Pipette tip racks are dropped by hand onto the deck of a pipetting robot, and this part locates them. Datum: nest centre on the deck's top face.

- Rack: 127.76 x 85.48, corner radius 3, 15 high, standing on the deck. Tips hang through a 110 x 74 deck opening.
- The deck is 6 thick, with clearance holes for M3 at (45, 54), (-45, -54) and (±9, 59.5).
- A hinge block stands on the nest around (0, 59.5), held by M3 x 25 screws coming up through the last two holes. Its pin is 5 above its base. The hold-down bar on that pin is 6 thick, centred on the pin, and must lie on the rack.
- A sliding catch stands on the nest along y = -57.5, on shoulder screws with 6 mm of M3 thread at x = ±26.
- The rack may push the bar up with 30 N.
- Wiped with alcohol; 600 a year, all alike.

Racks are pushed in and out daily, so the nest is acetal: it slides well, doesn't scratch and stands alcohol. A simple open frame is milled from plate without a mould.

The pocket is 128.4 × 86.2 mm, which leaves about 0.3 mm a side. Its 2.5 mm corners are tighter than the rack's 3 mm, so the rack seats on its flats. A 1 mm chamfer round the top leads it in.

The height follows from the hold-down bar. Its underside is 2 mm above the nest's top, so a 13 mm nest puts it at 15 mm, on the rack.

All round, that height would leave only 2 mm of the rack to grip, too little for taking it out. So both ends are milled down to 9 mm high beyond x = ±47, with the 1 mm chamfer carried round the lowered rim. There 6 mm of the rack stands free, and the hinge and catch keep their full footing.

Outside, the frame is 140 × 126 mm. That leaves 5.8 mm walls at the ends and 19.9 mm along the long sides, where the hinge and catch need footing. The deck's M3 screws enter threaded holes 8 mm deep from below. The hinge screws pass right through 3.4 mm holes, so they grip metal, and the catch has 9 mm deep threads.

The model, in FreeCAD:

```python
"""Tip nest."""

import FreeCAD as App
import Part
from FreeCAD import Vector

X, Y, Z = Vector(1, 0, 0), Vector(0, 1, 0), Vector(0, 0, 1)
SIDES = (-1, 1)
DECK_T = 6
SBS_NEST = (128.4, 86.2)
NEST_SIZE = (140, 126)
NEST_H = 13
END_X, END_H = 47, 9  # beyond this x the nest is lower, so that fingers reach the rack
TIP_HINGE = Vector(0, 50, -DECK_T)
CATCH, CATCH_SCREWS = Vector(0, -57.5, NEST_H), (-26, 26)
PITCH = {3: 0.5}
CLEARANCE = {3: 3.4}


def pad(size, r, low, high):
    """Blocks with round upright corners."""
    block = Part.makeBox(*size, high - low, Vector(-size[0] / 2, -size[1] / 2, low))
    return block.makeFillet(r, [e for e in block.Edges if e.BoundBox.ZLength > (high - low) / 2])


def bore(places, d, depth, way):
    return [Part.makeCylinder(d / 2, depth, p, way) for p in places]


def frame(high):
    """An open frame, chamfered round the pocket's rim."""
    ring = pad(NEST_SIZE, 8, 0, high).cut(pad(SBS_NEST, 2.5, 0, high))
    rim = [e for e in ring.Edges
           if e.BoundBox.ZMin > high - 0.01
           and abs(e.CenterOfMass.x) < SBS_NEST[0] / 2 + 0.1
           and abs(e.CenterOfMass.y) < SBS_NEST[1] / 2 + 0.1]
    return ring.makeChamfer(1, rim)


middle = Part.makeBox(2 * END_X, 2 * NEST_SIZE[1], NEST_H, Vector(-END_X, -NEST_SIZE[1], 0))
part = frame(END_H).fuse(frame(NEST_H).common(middle)).removeSplitter()

holes = bore([TIP_HINGE + X * (s * 9) + Y * 9.5 for s in SIDES], CLEARANCE[3], 25, Z)
holes += bore([Vector(s * 45, s * 54, -DECK_T) for s in SIDES], 3, 12 + 4 * PITCH[3], Z)
holes += bore([CATCH + X * x for x in CATCH_SCREWS], 3, 9, -Z)

result = part.cut(holes)
Part.show(result)
```
